This arm carries the drill guide of a spine robot, and is steam sterilised after each case. 50 a year. Datum: tool axis z, with z = 0 at the last joint's face.

- Starts on a stainless hub, Ø22, at z = 187, and is joined to it for good.
- The guide's axis crosses the tool's at z = 291, in the x-z plane, its upper end toward +x and leaning back 30° from square. Heights below run up the guide from that crossing.
- Guide bush: Ø10.03 pressed body, 22 long, head Ø14 seated at height 43. A 6.98 mm sleeve runs on through.
- An M4 clamp screw reaches the sleeve through the bush at height 33.5, from the side away from the hub.
- Marker plate on the face y = -7, 13 mm behind the guide's axis: Ø3 dowels at heights 11 and 39, M3 screws at 19 and 31.
- 50 N sideways at the guide.

Steam and a permanent joint to a stainless hub point to 304, welded on. The outline lies in one plane, so the arm is milled from plate, 14 mm thick: the width of the bush's head, and right for the marker face at y = -7.

The limb is 9 mm deep. It rises from the hub, bends 30° at z = 241, and meets the guide's head square and at mid-height. Sideways, 50 N x 91.5 mm on a 9 x 14 mm section gives 16 MPa and bends the limb by about 0.03 mm, so it adds little to the arm's give.

The head is 36 mm high. The bush's seat is reamed 23 deep, 1 more than the bush, and a 7.2 mm hole lets the sleeve through below. The front wall leaves 5 mm for the clamp's thread. Marker holes are blind, with 6 mm of thread or seat, so the far face stays closed and easy to wash.

The part in build123d (millimetres):

```python
"""Guide arm."""

import math
from collections import namedtuple
from build123d import *

X, Y, Z = Vector(1, 0, 0), Vector(0, 1, 0), Vector(0, 0, 1)
PITCH = {2.5: 0.45, 3: 0.5, 4: 0.7, 5: 0.8, 6: 1, 8: 1.25, 10: 1.5, 12: 1.75}  # ISO 261, coarse
TAP_DRILL = {2.5: 2.05, 3: 2.5, 4: 3.3, 5: 4.2, 6: 5, 8: 6.8, 10: 8.5, 12: 10.2}


def sin(degrees):
    return math.sin(math.radians(degrees))


def cos(degrees):
    return math.cos(math.radians(degrees))


def tan(degrees):
    return math.tan(math.radians(degrees))


def frame(origin, z, x=None):
    """The place whose z, and x, point these ways."""
    return Location(Plane(origin, x_dir=x, z_dir=z))


def point(place, x=0, y=0, z=0):
    return (place * Pos(x, y, z)).position


def way(place, direction):
    return point(place, *direction) - place.position


def outline(corners):
    """A face from its corners: (u, v) is sharp, (u, v, r) is rounded, (u, v, -c) is chamfered."""
    ends, edges = [], []
    for before, here, after in zip([corners[-1], *corners], corners, [*corners[1:], corners[0]]):
        p, size = Vector(*here[:2]), here[2] if len(here) > 2 else 0
        a, b = (Vector(*before[:2]) - p).normalized(), (Vector(*after[:2]) - p).normalized()
        half = a.get_angle(b) / 2
        back = size / tan(half) if size > 0 else -size
        middle = p + (a + b).normalized() * (size / sin(half) - size) if size > 0 else None
        ends.append((p + a * back, middle, p + b * back))
    for (start, middle, end), following in zip(ends, [*ends[1:], ends[0]]):
        if middle is not None:
            edges.append(Edge.make_three_point_arc(start, middle, end))
        elif (end - start).length > 1e-6:
            edges.append(Edge.make_line(start, end))
        if (following[0] - end).length > 1e-6:
            edges.append(Edge.make_line(end, following[0]))
    face = Face(Wire(edges))
    return face if face.normal_at().Z > 0 else Face(Wire([edge.reversed() for edge in edges[::-1]]))


def side_view(corners, y=0):
    """An outline in (x, z); with x as the radius, the half section of a turned piece."""
    return Pos(0, y, 0) * (Plane.XZ * outline(corners))


Bore = namedtuple("Bore", "at along d depth tap thread sink ream blind fine", defaults=(0, 0, 0, False, False, 0))


def through(at, along, d, wall, ream=False):
    return Bore(Vector(at), Vector(along), d, wall + 0.5, ream=ream)


def tapped(at, along, m, thread):
    return Bore(Vector(at), Vector(along), TAP_DRILL[m], thread + 2.5 * PITCH[m], m, thread, blind=True)


def tapped_through(at, along, m, wall, fine=0):
    pitch = fine or PITCH[m]
    return Bore(Vector(at), Vector(along), m - fine if fine else TAP_DRILL[m], wall + 3.6 * pitch, m, wall + 2.1 * pitch, fine=fine)


def dowel_hole(at, along, d, depth):
    return Bore(Vector(at), Vector(along), d, depth, ream=True, blind=True)


def drill(holes):
    """Cuts the holes from the piece in hand; a blind one ends in the drill's point, unless it is reamed."""
    cutters = []
    for hole in holes:
        r, mouth = hole.d / 2, (hole.tap or hole.d) / 2
        section = [(0, -1.5), (hole.sink / 2 + 1.5, -1.5), (mouth, hole.sink / 2 - mouth)] if hole.sink else [(0, -0.01), (mouth, -0.01)]
        section += [(mouth, hole.thread), (r, hole.thread)] if hole.tap else []
        section += [(r, hole.depth), (0, hole.depth + (0 if hole.ream else r / tan(59)))]
        cutters.append(frame(hole.at, hole.along) * Solid.revolve(side_view(section), 360, Axis.Z))
    if cutters:
        add(cutters, mode=Mode.SUBTRACT)


HUB_END = 187
GUIDE_CROSS, GUIDE_LEAN = 291, 30  # where the guide's axis crosses the tool's, and its lean
GUIDE = frame((0, 0, GUIDE_CROSS), (cos(GUIDE_LEAN), 0, -sin(GUIDE_LEAN)), (-sin(GUIDE_LEAN), 0, -cos(GUIDE_LEAN)))  # z up the guide, x back
GUIDE_LOW, GUIDE_TOP, GUIDE_FRONT, GUIDE_BACK, GUIDE_WIDE, GUIDE_ARM = 7, 43, 10, 19, 14, 9
BUSH_D, BUSH_LENGTH, BUSH_HEAD, SLEEVE_D = 10, 22, 3, 7
SLEEVE_CLAMP = GUIDE_TOP - (BUSH_LENGTH - BUSH_HEAD) / 2
FRAME_SCREWS, FRAME_PINS = [[point(GUIDE, 13, 0, along) for along in spots] for spots in ((19, 31), (11, 39))]  # two dowels locate the marker frame


def guide_arm_holes():
    down = way(GUIDE, -Z)
    return ([dowel_hole(point(GUIDE, 0, 0, GUIDE_TOP), down, BUSH_D, BUSH_LENGTH + 1), through(point(GUIDE, 0, 0, GUIDE_LOW), -down, SLEEVE_D + 0.2, GUIDE_TOP - GUIDE_LOW - BUSH_LENGTH),
             tapped_through(point(GUIDE, -GUIDE_FRONT, 0, SLEEVE_CLAMP), way(GUIDE, X), 4, GUIDE_FRONT - BUSH_D / 2)]
            + [tapped((p.X, -GUIDE_WIDE / 2, p.Z), Y, 3, 6) for p in FRAME_SCREWS] + [dowel_hole((p.X, -GUIDE_WIDE / 2, p.Z), Y, 3, 6) for p in FRAME_PINS])


def guide_arm_blank():
    middle, half = (GUIDE_LOW + GUIDE_TOP) / 2, GUIDE_ARM / 2
    knee, shift = GUIDE_CROSS - middle / sin(GUIDE_LEAN), half * tan(GUIDE_LEAN / 2)
    head = [(GUIDE_BACK, middle + half, 6.5), (GUIDE_BACK, GUIDE_TOP, 2), (-GUIDE_FRONT, GUIDE_TOP, 2), (-GUIDE_FRONT, GUIDE_LOW, 2), (GUIDE_BACK, GUIDE_LOW, 2), (GUIDE_BACK, middle - half, 6.5)]
    head = [(point(GUIDE, back, 0, along).X, point(GUIDE, back, 0, along).Z, r) for back, along, r in head]
    with BuildPart() as arm:
        extrude(side_view([(-half, HUB_END), (half, HUB_END), (half, knee - shift, 60 - half), *head, (-half, knee + shift, 60 + half)]), amount=GUIDE_WIDE / 2, both=True)
    return arm.part


with BuildPart() as arm:
    add(guide_arm_blank())
    drill(guide_arm_holes())

result = arm.part
```
